- Holds a 1.3 kg servo motor, shaft down, over a belt pulley on a base plate. 300 needed yearly.
- Datum: motor axis; top of the base plate is z = 0.
- Motor: 60 mm square flange, pilot 50 x 3, four 5.5 holes on a 70 circle at 45°, shaft 30 long.
- Pulley: 36 across from z = 6 to 19, with a 24 mm hub up to z = 27.
- The belt, 34 wide over its two runs, leaves toward -X, swung 21° to +Y. Its peak pull is 120 N.
- The belt's centre distance must be adjustable by about 1 mm each way.
- Base plate: M4 threads at x = -18 and 6, y = ±38.
- Room: x from -32 to 32, y to ±46, front corners cut off along x + |y| = 62.
- Screws must be reachable from above with the motor on.

The pulley sits under the motor and its belt must get out, so the piece is a bridge: an 8 mm deck on two 12 mm legs, milled from 6061-T6 plate.

The legs stand 64 apart. The slanting belt reaches y = 30 at the rear edge, which leaves 2 mm. A height of 34 keeps the 30 mm shaft 4 mm off the base plate. The pulley's hub rises 1 mm past the deck's underside, into the open 50 mm pilot bore.

The four foot holes run down through the legs, outside the motor's flange, so a key reaches them from above. They are 6.6 wide for M4 screws. That gives 1.3 mm each way to tension the belt, without slots. An M4 cap head is only 7 across and no longer covers the hole once the bridge is shifted by more than 0.2 mm, so the screws must have captive washers, 10 across and 0.8 thick. At the full 1.3 mm these still overlap the hole's edge by 0.4 mm.

The motor screws into four M5 threads in the deck. Both front corners are cut off to stay inside the room.

The model, in build123d:

```python
"""Motor bridge."""

import math
from build123d import *

def polar(radius, angle, centre=(0, 0)):
    return centre[0] + radius * math.cos(math.radians(angle)), centre[1] + radius * math.sin(math.radians(angle))


def ring(diameter, count, start=0, centre=(0, 0)):
    return [polar(diameter / 2, start + 360 * k / count, centre) for k in range(count)]


def grid(firsts, seconds):
    return [(a, b) for a in firsts for b in seconds]


def both(*values):
    return [side * value for value in values for side in (-1, 1)]


def mirrored(half):
    """An outline that is symmetric about X, from its half on the +Y side."""
    return [*half, *[(x, -y) for x, y in reversed(half)]]


CLEARANCE = {3: 3.4, 4: 4.5, 5: 5.5, 6: 6.6, 8: 9}  # ISO 273, medium
LEAD_IN = 0.5
BRIDGE_H = 34
BRIDGE_T = 8
BRIDGE_SPAN = 64
BRIDGE_OUTLINE = mirrored([(30, 30), (14, 44), (-30, 44)])
BRIDGE_FEET, BRIDGE_HOLE = grid((-18, 6), both(38)), CLEARANCE[6]  # wide on M4 screws, to tension the belt
SERVO = {
    200: dict(side=60, flange=6, stator=62, brake=36, encoder=22, shaft=14, out=30, pilot=50, nose=3, circle=70, screw=5, holes=4),
    100: dict(side=40, flange=5, stator=60, brake=0, encoder=22, shaft=8, out=25, pilot=30, nose=2.5, circle=46, screw=4, holes=2),
    30: dict(side=25, flange=0, stator=48, brake=0, encoder=18, shaft=5, out=14, pilot=20, nose=2, circle=0, screw=0, holes=0),
}
FRAME = Location()
WAY = {"+X": (1, 0, 0), "-X": (-1, 0, 0), "+Y": (0, 1, 0), "-Y": (0, -1, 0), "+Z": (0, 0, 1), "-Z": (0, 0, -1)}
STANDING = (Align.CENTER, Align.CENTER, Align.MIN)
HANGING = (Align.CENTER, Align.CENTER, Align.MAX)


def facing(way, level, points, frame=FRAME):
    """Places on the face that looks that way and lies at that level; points give the other two coordinates."""
    axis = "XYZ".index(way[1])
    return [frame * Plane((*point[:axis], level, *point[axis:]), z_dir=WAY[way]).location for point in points]


def drill(places, diameter, depth):
    with Locations(*places):
        Cylinder(diameter / 2, depth, align=HANGING, mode=Mode.SUBTRACT)


def bore(places, diameter, depth, lead=LEAD_IN):
    """A seat or dowel hole with its lead-in."""
    drill(places, diameter, depth)
    with Locations(*places):
        Cone(diameter / 2, diameter / 2 + lead, lead, align=HANGING, mode=Mode.SUBTRACT)


def tap_through(places, size, depth):
    drill(places, size, depth)


def rounded(points, radius, plane=Plane.XY):
    with BuildSketch(plane) as sketch:
        Polygon(*points, align=None)
        fillet(sketch.vertices(), radius)
    return sketch.sketch


servo = SERVO[200]
with BuildPart() as bridge:
    extrude(rounded(BRIDGE_OUTLINE, 3), BRIDGE_H)
    Box(2 * BRIDGE_SPAN, BRIDGE_SPAN, BRIDGE_H - BRIDGE_T, align=STANDING, mode=Mode.SUBTRACT)
    bore(facing("+Z", BRIDGE_H, [(0, 0)]), servo["pilot"], BRIDGE_T)
    tap_through(facing("+Z", BRIDGE_H, ring(servo["circle"], servo["holes"], 45)), servo["screw"], BRIDGE_T)
    drill(facing("-Z", 0, BRIDGE_FEET), BRIDGE_HOLE, BRIDGE_H)

result = bridge.part
```
